This is the visible board behind a drawer's raised finger panel. It closes the lower of two drawer openings in a sideboard and ties the panel to the drawer box.

Datum: centre of the opening, upper face of the case bottom (mm).
- Doors on either side leave 835 between their edges.
- The drawer front above begins at height 204.5.
- Gaps all round: 2.5.
- It shuts against partition edges that begin at ±411.
- The box front, 14 thick, has holes for four 4 × 30 screws at ±288, heights 70 and 134.
- The raised panel is solid oak, 830 × 150 × 18, centred at height 102, with 8 mm dowels at ±256, 12 into each piece.
- A child may put 250 N down on the panel's face, 36 in front of the box.
- Humidity 35 to 65%.
- Needed: 300 a year.

The opening and its gaps give 830 × 199.5 mm. That overlaps each partition edge by 4 mm, enough to stop the drawer.

The material is solid oak with its grain along the length, like the panel glued to it, so the two move alike. The edges can be eased without lippings. From 35 to 65% humidity oak takes up about five points of moisture, and the board grows about 2.5 mm in height, or 3.6 mm if flat-sawn. The front above, also solid oak and 143 mm high, grows into the same gap. So the 2.5 mm gaps are set at about 50% humidity: the three points from there to 65% close the gap between the fronts by 1.9 mm at most, when each front's growth is shared above and below.

At 18 mm thick it gives each screw 16 mm of hold. The child's load turns the front with 250 N × 0.036 m = 9 Nm, under 50 N on each upper screw. Their 2.8 mm pilots run right through, and the raised panel covers them. The dowel bores are 12.5 deep, from the front.

The board is routed from an oversize blank, so outline and holes share one setting. Corners are rounded to 1.5 mm and the edges of both faces to 1 mm.

The part in OpenSCAD (millimetres):

```openscad
// Lower drawer backing.
//
// The origin is the centre of the rear face, 102.25 above the case bottom; y points up and z toward the drawer box.

$fn = 96;

CASE_H = 394;
CASE_T = 22;
HEIGHT = 860;
BOARD = 18;  // inner boards and fronts
EASE = 1;    // broken edges
INNER_H = CASE_H - 2 * CASE_T;
MID_Z = HEIGHT - CASE_H / 2;
LOW_Z = MID_Z - INNER_H / 2;
DOWEL_D = 8;
PEG_L = 24;
GLUE_ROOM = 0.5;
PEG_PITCH = 256;
FRONT_SCREW_X = 288;
FRONT_SCREW_ZS = [558, 622];
PILOT = 2.8;
GAP = 2.5;
DRAWER_W = 830;
SPLIT_Z = 690;
CORNER_R = 1.5;
PANEL_Z = 590;
BOTH = [-1, 1];

low = LOW_Z + GAP;
high = SPLIT_Z;
zero_z = (low + high) / 2;
eps = 0.01;

// upright corner post with eased ends
module corner() {
    rotate_extrude()
        intersection() {
            square([CORNER_R, BOARD]);
            translate([-CORNER_R, 0])
                offset(r = EASE) offset(delta = -EASE)
                    square([2 * CORNER_R, BOARD]);
        }
}

module board() {
    hull()
        for (x = BOTH, y = BOTH)
            translate([x * (DRAWER_W / 2 - CORNER_R), y * ((high - low) / 2 - CORNER_R), -BOARD])
                corner();
}

difference() {
    board();

    // pilot holes for the front screws
    for (k = BOTH, z = FRONT_SCREW_ZS)
        translate([k * FRONT_SCREW_X, z - zero_z, -BOARD - eps])
            cylinder(d = PILOT, h = BOARD + 2 * eps);

    // blind peg holes from the front face, at z = -BOARD
    for (k = BOTH)
        translate([k * PEG_PITCH, PANEL_Z - zero_z, -BOARD - eps])
            cylinder(d = DOWEL_D, h = PEG_L / 2 + GLUE_ROOM + eps);
}
```
